The turning member of a motor's spring-applied holding brake. It carries a friction ring on each face and is squeezed between an armature and a fixed plate.

- Hub: hexagon 44 across flats, corners rounded to 5 mm radius. The disc must slide along it freely, yet rock by no more than 0.7 degrees in all.
- Friction rings: 91 outside, 80 inside, 1.0 thick with their glue.
- Armature to plate, released: 5.2 mm, of which 0.20 ±0.04 is running gap.
- Three spacers stand round it, 46 mm from the axis at their nearest.
- A 42 mm ball bearing already on the shaft must pass through the disc at assembly.
- Torque up to 27.5 N m, at standstill.
- One in each of 12,000 motors a year.

The gap leaves 5.0 mm for disc and linings, so the steel is 3 mm thick. It is blanked from C45 strip, and both faces are ground flat for the linings. Once bonded, these are ground to 5.00 over both, because an error there goes straight into the 0.20 gap.

The hexagon is broached 44.1 across flats. That 0.1 mm lets the disc slide. It meets the hub near the ends of the flats, 9.8 mm from their middles, so the disc rocks 2 × 0.05 / 9.8 rad, or 0.6 degrees. If the six flats share 27.5 N m, each takes about 470 N on a 3 mm edge, which is why this is C45 and not soft steel. The opening also lets the 42 mm bearing through with 1 mm to spare on each side.

At 91 mm the disc carries the linings to their full width and clears the spacers by 0.5 mm.

CAD program (CadQuery, mm):

```python
"""Brake disc."""

import cadquery as cq

DISC_D = 91
DISC_T = 3
HEX = 44
HEX_R = 5
HEX_PLAY = 0.1

hexagon = (
    cq.Workplane("XY")
    .polygon(6, HEX + HEX_PLAY, circumscribed=True)
    .extrude(DISC_T)
    .edges("|Z")
    .fillet(HEX_R)
    .rotate((0, 0, 0), (0, 0, 1), 30)
)

result = cq.Workplane("XY").circle(DISC_D / 2).extrude(DISC_T).cut(hexagon)
```
